Two sprays that cool a robot's tracks get their water through a short pipe from the turbine's outlet to a union on the deck. Both ends are compression fittings for 12 mm tube, whose nuts need 16 mm of straight tube from the seat. Measured from the centre of the outlet's tee, the first seat is 16 mm away, in a branch that points forward and 22° upward. The second lies 140 mm forward and 102.4 mm down, in a union that takes the tube from straight above. Both are in one upright plane. The water is at up to 16 bar, and heat from a fire may reach the pipe. Needed: 20 a year.

Heat rules out a bare plastic hose here, and both fittings want a rigid, round end. So it is one length of 12 × 1.5 mm stainless 304 tube, bent once. At 16 bar its wall sees 1.6 × 9 / (2 × 1.5) = 4.8 MPa; the 1.5 mm are there for the fittings' ferrules to grip without squeezing the tube in.

The two given directions meet in one point, so a single bend of 112° joins them and the pipe stays flat. Its radius is 28 mm on the centre line, 2.3 times the diameter. That leaves about 93 mm of straight tube toward the tee and 117 mm toward the deck, far more than the 16 mm that each nut needs. The cut length is about 266 mm. There are no welds or threads.

The model, in FreeCAD:

```python
"""Feed tube."""

import math
import FreeCAD as App
import Part
from FreeCAD import Vector

WASHERS = {5: (5.3, 10, 1), 6: (6.4, 12, 1.6), 8: (8.4, 16, 1.6), 10: (10.5, 20, 2)}  # ISO 7089
DECK_GAP = WASHERS[6][2]
HULL_TOP = 400
DECK_T = 5
DECK_Z = HULL_TOP + DECK_GAP + DECK_T
PORT_Y = 510
PORT_Z = 527
FEED_D = 12
FEED_WALL = 1.5
FEED_BEND = 28
FEED_RISE = 22
FEED_Y = 650
UNION_SEAT = 18


def polar(r, angle, centre=(0, 0)):
    return centre[0] + r * math.cos(math.radians(angle)), centre[1] + r * math.sin(math.radians(angle))


def feed_path():
    """Corners of the feed tube, in X (forward) and Y (up): from the tee, over the bend, down to the deck. The tee's centre lies at X = PORT_Y, Y = PORT_Z."""
    start = polar(16, FEED_RISE, (PORT_Y, PORT_Z))
    return start, (FEED_Y, PORT_Z + (FEED_Y - PORT_Y) * math.tan(math.radians(FEED_RISE))), (FEED_Y, DECK_Z + UNION_SEAT)


def make_feed_tube():
    start, corner, end = [Vector(x, y, 0) for x, y in feed_path()]

    # The bend turns from FEED_RISE above the horizontal to straight down
    turn = 90 + FEED_RISE
    centre = (corner.x - FEED_BEND, corner.y - FEED_BEND * math.tan(math.radians(turn / 2)))
    bend = [Vector(*polar(FEED_BEND, angle, centre), 0) for angle in (turn, turn / 2, 0)]
    path = Part.Wire([
        Part.LineSegment(start, bend[0]).toShape(),
        Part.Arc(*bend).toShape(),
        Part.LineSegment(bend[2], end).toShape(),
    ])

    direction = Vector(*polar(1, FEED_RISE), 0)
    outer = Part.Wire(Part.makeCircle(FEED_D / 2, start, direction))
    inner = Part.Wire(Part.makeCircle(FEED_D / 2 - FEED_WALL, start, direction))
    return path.makePipeShell([outer], True, False).cut(path.makePipeShell([inner], True, False))


result = make_feed_tube()
Part.show(result)
```
